Front panel and pulling grip of a plug-in power supply. In mm: heights from its lower edge, x from its centreline, depths behind the shelf rails' face.

- Bay 64 wide; panel at most 132.55 high and 10 ahead of the rails.
- Case 60 x 112, walls 1.2, from height 10.25 and depth 0; M3 side screws at depth 4.5, heights 23.75 and 108.75.
- Fan: bore 48, axis at height 66.25; its gasket starts at depth 9, with a tab 43 wide from height 30.25 to 38.75. Keep fingers out.
- Snap-in louvre 53.8 x 53.5, centred at height 65.85, pulled by fingernail; 4 mm filter behind. Side barbs at heights 43.1 and 90.6, catching at depth 3.4.
- Light pipes: four, 3.1 x 1.3, x -5.3, heights 100.7 to 113.3; one row 2.1 x 19.2, x 3.5, height 106. Display screws: x ±18, height 107.
- Thumbscrew M3, height 5.5, knob 8.6, seated 6 ahead; 6 mm clip behind.
- Two-finger pull 100 N. Flame rating V-0. 20,000 yearly.

So many recesses in one piece call for injection moulding, in PC-ABS V0. The face is 2 mm thick, but 0.9 mm under the groove beside its raised panel, so the grade must be rated V-0 at that thickness. Most inner walls are 1.6 mm, with 0.6 degree draft and 3 degrees where the tool halves shut on each other. The grid's holes, the light pipes' openings and the nail notch have the 0.6 degrees too: cut straight, the grid's 49 holes would scrape along the tool for their full 3 mm. The openings narrow toward the face as the pipes do, which keeps 0.15 mm beside them. The holes for the thumbscrew and the display screws stay straight, on polished pins, to hold their size.

The outline is 63 x 132.5 mm. The face rises from 4.7 mm rails to 8.7 mm at its crown. With 10 mm allowed there is no room for a handle, so the grip is a pocket 40.6 x 14.8 mm and 16 mm deep, with space behind a 3 mm lip for the fingertips. That space is open at the back, where the gasket's tab covers it. The louvre's nail notch thins that lip to 1 mm in the middle, so it needs a pull test at 100 N.

Four lugs with M3 inserts take the side screws. The pull acts 11 mm above the lower pair, which takes about 44 N a screw. The louvre's well has windows for the barbs, and its floor is a 3 mm grid of 5.8 mm holes that keeps fingers from the fan. The thumbscrew's hole is 3.8 mm, so it floats 0.4 mm to find its thread.

The part in CadQuery (millimetres):

```python
"""Bezel."""

import math
import cadquery as cq

WIDTH = 60
BEZEL_H = 132.5
MID = BEZEL_H / 2
SHEET = 1.2
SIDE = WIDTH / 2
IN_X = SIDE - SHEET
BEZEL_W, RAIL, CROWN, FACE_R, WALL, RIM, DRAFT = 63, 4.7, 8.7, 115, 2, 1.6, 0.6
SHUT_OFF, COVE = 3, 0.5  # the draft where cavity and core shut on each other, and the radius of inside corners
BEVEL_Y, BEVEL_SLOPE, CORNER_R = 4.2, 1.3, 1.5
PANEL_END, PANEL_WAIST, GROOVE, GROOVE_DEPTH = 29.3, 27.2, 0.6, 0.4
SKIRT, SKIRT_T, SKIRT_H = 1.5, 1.3, 111.5
LUG_Y, LUG_Z, LUG, LUG_END, INSERT_D = 4.5, 42.5, (4, 9), 9.5, 4  # lugs with inserts
WELL_W, WELL_Z, WELL_Y = 54.6, (38.7, 93), 6  # the filter's well
GRID, GRID_PITCH, GRID_COUNT, GRID_T = 5.8, 7, 7, 3  # the fan's finger guard
POCKET_W, POCKET_Z, GRIP_LIP = 40.6, (19, 33.8), 3
NAIL_R, NAIL_H, NAIL_DEPTH = 6, 2.7, 2
LAMP_X, LAMP_Z, LAMP_PITCH, LAMP = -5.3, 107, 4.2, (3.4, 1.6)
LAMPS = [(LAMP_X, LAMP_Z + (1.5 - k) * LAMP_PITCH) for k in range(4)]
BAR_AT = (3.5, 106)
BAR = (2.4, 20.2)
BOSSES, BOSS_D, BOSS_HOLE, BOSS_DEPTH = [(-18, LAMP_Z), (18, LAMP_Z)], 5, 1.7, 5.5
FRONT = -CROWN - 0.3  # a plane just ahead of the face
SEAM = 0.4
ARM = 4
BARB_W = 3
CATCH_Y = 3.4
ARM_RISE, KEY = 2, (2.4, 1.4)  # the lower arms stand higher: they swing out freely, and pass keys that stop the louvre upside down
KNOB_Z = 5.5
ARCH_R, SEAT_Y = 6.5, (-6, -4.4)
SEAT_HOLE = 3.8
CLIP_ROOM = 7.5
BEZEL_SCREWS = [(LUG_Y, MID + k * LUG_Z) for k in (1, -1)]


def drafted(w, h, x, z, y0, y1, draft=DRAFT):
    """A block w x h about (x, z) at y0, which narrows by the draft toward y1."""
    depth = abs(y1 - y0)
    lean = depth * math.tan(math.radians(draft))
    plane = cq.Plane((x, y0, z), (y1 - y0, 0, 0), (0, 0, 1))
    return cq.Workplane(plane).wedge(w, depth, h, lean, lean, w - lean, h - lean, centered=(True, False, True))


def between(w, heights, y0, y1, grow=0):
    return drafted(w + 2 * grow, heights[1] - heights[0] + 2 * grow, 0, sum(heights) / 2, y0, y1)


def drum(under=0):
    """The cylinder of the convex face, or one so far under it."""
    return cq.Workplane("XY", origin=(0, FACE_R - CROWN, MID)).circle(FACE_R - under).extrude(BEZEL_H, both=True)


def crown(under=0, back=1):
    """The convex face with its bevelled ends, or a skin so far under it."""
    end = BEZEL_H / 2 - under * math.hypot(1, BEVEL_SLOPE)
    rise, fall = (back + BEVEL_Y) * BEVEL_SLOPE, (-FRONT - BEVEL_Y) * BEVEL_SLOPE
    return (
        cq.Workplane("YZ")
        .polyline([(back, MID + end + rise), (FRONT, MID + end - fall), (FRONT, MID - end + fall), (back, MID - end - rise)])
        .close()
        .extrude(BEZEL_W / 2 + 1, both=True)
        .intersect(drum(under))
    )


def panel(grow=0, y=0):
    """The outline of the raised panel: straight beside the louvre, flaring to the ends."""
    waist, end = PANEL_WAIST + grow, PANEL_END + grow
    low, high = -1, BEZEL_H + 1

    def flare(z0, z1):
        """The middle of the arc that leaves the waist upright at z0 and reaches the end at z1."""
        half = math.atan2(end - waist, abs(z1 - z0))
        radius = (end - waist) / (1 - math.cos(2 * half))
        return waist + radius * (1 - math.cos(half)), z0 + math.copysign(radius * math.sin(half), z1 - z0)

    low_x, low_z = flare(WELL_Z[0], low)
    high_x, high_z = flare(WELL_Z[1], high)
    return (
        cq.Workplane("XZ", origin=(0, y, 0))
        .moveTo(waist, WELL_Z[0])
        .lineTo(waist, WELL_Z[1])
        .threePointArc((high_x, high_z), (end, high))
        .lineTo(-end, high)
        .threePointArc((-high_x, high_z), (-waist, WELL_Z[1]))
        .lineTo(-waist, WELL_Z[0])
        .threePointArc((-low_x, low_z), (-end, low))
        .lineTo(end, low)
        .threePointArc((low_x, low_z), (waist, WELL_Z[0]))
        .close()
    )


def arch(radius, y0, y1, draft=DRAFT):
    plane = cq.Plane((0, y0, KNOB_Z - ARCH_R), (1, 0, 0), (0, y1 - y0, 0))
    return cq.Workplane(plane).slot2D(2 * ARCH_R + 2 * radius, 2 * radius, 90).extrude(abs(y1 - y0), taper=draft)


def clip_way():
    return arch(CLIP_ROOM / 2, 0, SEAT_Y[1], SHUT_OFF)


def bezel_room():
    return (
        between(BEZEL_W, (0, BEZEL_H), 0, FRONT, -RIM)
        .intersect(crown(WALL))
        .edges("not >Y")
        .fillet(COVE)
        .union(clip_way())
    )


def bezel_recesses():
    """Filter well, finger pocket and the thumbscrew's arch."""
    pocket = (
        between(POCKET_W, POCKET_Z, FRONT, BACK - RIM)
        .edges(cq.selectors.BoxSelector((-BEZEL_W, FRONT + 1, 0), (BEZEL_W, BACK, POCKET_Z[1] - 1)))
        .fillet(COVE)
        .intersect(drafted(BEZEL_W, 2 * POCKET_Z[1], 0, 0, FRONT, BACK, SHUT_OFF))  # its roof
    )
    return [between(WELL_W, WELL_Z, FRONT, WELL_Y), pocket, arch(ARCH_R, FRONT, SEAT_Y[0])]


ARM_Z = (WELL_Z[0] + SEAM + ARM_RISE + ARM / 2, WELL_Z[1] - SEAM - ARM / 2)
BACK = WELL_Y + GRID_T

raised = panel().extrude(-FRONT).intersect(crown())

# all that stands behind the face
inside = between(WELL_W - 0.4, WELL_Z, FRONT, BACK, RIM)
inside = inside.union(between(POCKET_W, (POCKET_Z[0], WELL_Z[0] - RIM), FRONT, BACK, RIM))
seat = arch(ARCH_R + RIM, FRONT, SEAT_Y[1]).union(arch(CLIP_ROOM / 2 + RIM, SEAT_Y[0], 0))  # its rib bears on the shelf
inside = inside.union(seat.intersect(drafted(BEZEL_W, BEZEL_H - 0.4, 0, MID, 0, FRONT)))
for x in (-1, 1):
    for _, z in BEZEL_SCREWS:
        inside = inside.union(drafted(*LUG, x * (IN_X - LUG[0] / 2), z, -RAIL, LUG_END))
inside = inside.union(cq.Workplane("XZ").pushPoints(BOSSES).circle(BOSS_D / 2).extrude(-FRONT, taper=-DRAFT))
inside = inside.intersect(crown(WALL - 0.5, LUG_END + 1))

bezel = (
    cq.Workplane("XY", origin=(0, 0, MID))
    .box(2 * BEZEL_W, 2 * RAIL, BEZEL_H + 0.2)
    .edges("|X")
    .fillet(CORNER_R)
    .cut(panel(GROOVE, GROOVE_DEPTH - RAIL).extrude(RAIL))
    .union(raised)
    .intersect(between(BEZEL_W, (0, BEZEL_H), 0, FRONT))
    .cut(bezel_room())
    .union(inside)
)
# the feet of the well, the pocket, the lugs and the bosses are islands in the back of the convex face
skins = bezel.faces("%CYLINDER").filter(lambda f: len(f.innerWires()) > 0).vals()
feet = [edge for skin in skins for wire in skin.innerWires() for edge in wire.Edges()]
bezel = bezel.newObject(feet).fillet(COVE)
for recess in [*bezel_recesses(), clip_way()]:
    bezel = bezel.cut(recess)
for x in (-1, 1):
    bezel = bezel.union(drafted(SKIRT_T, SKIRT_H, x * (BEZEL_W - SKIRT_T) / 2, MID, 0, SKIRT))
    bezel = bezel.union(drafted(*KEY, x * WELL_W / 2, WELL_Z[0] + KEY[1] / 2, WELL_Y, CATCH_Y))
    for z in (*ARM_Z, MID):  # windows for the louvre's barbs and for its gate
        bezel = bezel.cut(drafted(4, BARB_W + 0.6, x * WELL_W / 2, z, BACK, CATCH_Y + 0.1))
    bezel = bezel.cut(
        cq.Workplane("YZ", origin=(x * IN_X, 0, 0))
        .pushPoints(BEZEL_SCREWS)
        .circle(INSERT_D / 2)
        .extrude(-x * (LUG[0] + 0.5))
    )
hook = between(POCKET_W - 1, (POCKET_Z[1] - 1.5, WELL_Z[0] - RIM + 0.3), BACK, FRONT)  # room for the fingertips behind the lip
bezel = bezel.cut(hook.intersect(drum(GRIP_LIP)))
bezel = bezel.cut(  # finger guard, whose holes narrow toward the well
    cq.Workplane("XZ", origin=(0, BACK, MID))
    .rarray(GRID_PITCH, GRID_PITCH, GRID_COUNT, GRID_COUNT)
    .rect(GRID, GRID)
    .extrude(GRID_T + 1, taper=DRAFT)
)
bezel = bezel.cut(
    cq.Workplane("XZ", origin=(0, NAIL_DEPTH - CROWN, WELL_Z[0] - NAIL_H + NAIL_R)).circle(NAIL_R).extrude(CROWN, taper=-DRAFT)
)
bezel = bezel.cut(
    cq.Workplane("XZ")
    .pushPoints(LAMPS)
    .rect(*LAMP)
    .pushPoints([BAR_AT])
    .rect(*BAR)
    .extrude(-FRONT, taper=DRAFT)  # narrows toward the face, as the light pipes do
)
bezel = bezel.cut(cq.Workplane("XZ").pushPoints([(0, KNOB_Z)]).circle(SEAT_HOLE / 2).extrude(-FRONT))
bezel = bezel.cut(cq.Workplane("XZ").pushPoints(BOSSES).circle(BOSS_HOLE / 2).extrude(BOSS_DEPTH))

result = bezel
```
